- Turns a shaft's 60° swing into the 150 mm stroke of a circuit breaker's contact rod, inside a gas-filled housing.
- Datum: the shaft's axis, and the rod's middle plane square to it.
- Shaft: hexagon, 31.94 mm across flats and 60 mm long. Its collar faces the lever 29.5 mm in front of the middle plane; a fixed pad stands 32 mm behind it.
- Rod: a fork with a 20 mm slot and a 20 mm pin, 150 mm from the axis. The pin turns in a bush 23 mm outside and 15 mm long.
- The lever swings from 30° below to 30° above level.
- Room: 183 mm from the axis towards the rod, 38 mm the other way, 105 mm below, 35 mm either side of the middle plane.
- Rod force: 10 kN peak both ways, an estimate still to be tested; 10,000 operations.
- Dry SF6, no service. Yearly need: 900.

A long hub and a thin arm make this lever wasteful to cut from solid: a block of 5.6 kg for a part of 1.8 kg. At 900 a year an investment casting in 42CrMo4 pays for its tool. The hexagon, the hub's ends and the pin's bore are machined.

The hub fills the space between collar and pad, with 0.2 mm left at the pad, so it also keeps the arm in the rod's plane. It grips 60 mm of the hexagon. A hub only as thick as the arm would grip a third of that and press three times as hard. At 58 mm diameter it leaves 10.5 mm of wall outside the hexagon's corners.

The arm is 19.05 mm thick, for the fork's 20 mm slot, and about 49 mm high at the hub. There the rod bends it with 10 kN x 121 mm = 1.21 kN m, or 160 MPa. Fillets of 3 mm ease the corner between arm and hub. The eye keeps 10.5 mm round the bush.

The model, in CadQuery:

```python
"""Inner lever."""

from math import acos, cos, degrees, radians, sin
import cadquery as cq

STROKE = 150
LEVER_T = 19.05
PIN_BUSH = 23
CRANK_ARM = STROKE
CASE_W = 70
THRUST_Y = 32
POLE_HEX = 32
POLE_COLLAR = 29.5
POLE_HUB = 58


def polar(radius, angle, centre=(0, 0)):
    return centre[0] + radius * cos(radians(angle)), centre[1] + radius * sin(radians(angle))


def arm(hub, tip, length):
    """A lever along x: two circles of these radii and their tangents."""
    lean = degrees(acos((hub - tip) / length))
    return (
        cq.Workplane("XY")
        .moveTo(*polar(hub, lean))
        .threePointArc((-hub, 0), polar(hub, -lean))
        .lineTo(*polar(tip, -lean, (length, 0)))
        .threePointArc((length + tip, 0), polar(tip, lean, (length, 0)))
        .close()
    )


def inner_lever_casting():
    bottom = 0.2 - THRUST_Y
    hub = cq.Workplane("XY", origin=(0, 0, bottom)).circle(POLE_HUB / 2).extrude(POLE_COLLAR - bottom)
    return (
        arm(POLE_HUB / 2 - 4, 22, CRANK_ARM)
        .extrude(LEVER_T / 2, both=True)
        .union(hub)
        # where the arm runs into the hub
        .edges(cq.selectors.BoxSelector(
            (0, -POLE_HUB, -LEVER_T / 2 - 1), (POLE_HUB / 2 + 1, POLE_HUB, LEVER_T / 2 + 1), boundingbox=True
        ))
        .fillet(3)
    )


pole_hex = cq.Workplane("XY").polygon(6, POLE_HEX / cos(radians(30))).extrude(CASE_W, both=True)
pin_hole = cq.Workplane("XY").center(CRANK_ARM, 0).circle(PIN_BUSH / 2).extrude(LEVER_T, both=True)

result = inner_lever_casting().cut(pole_hex).cut(pin_hole)
```
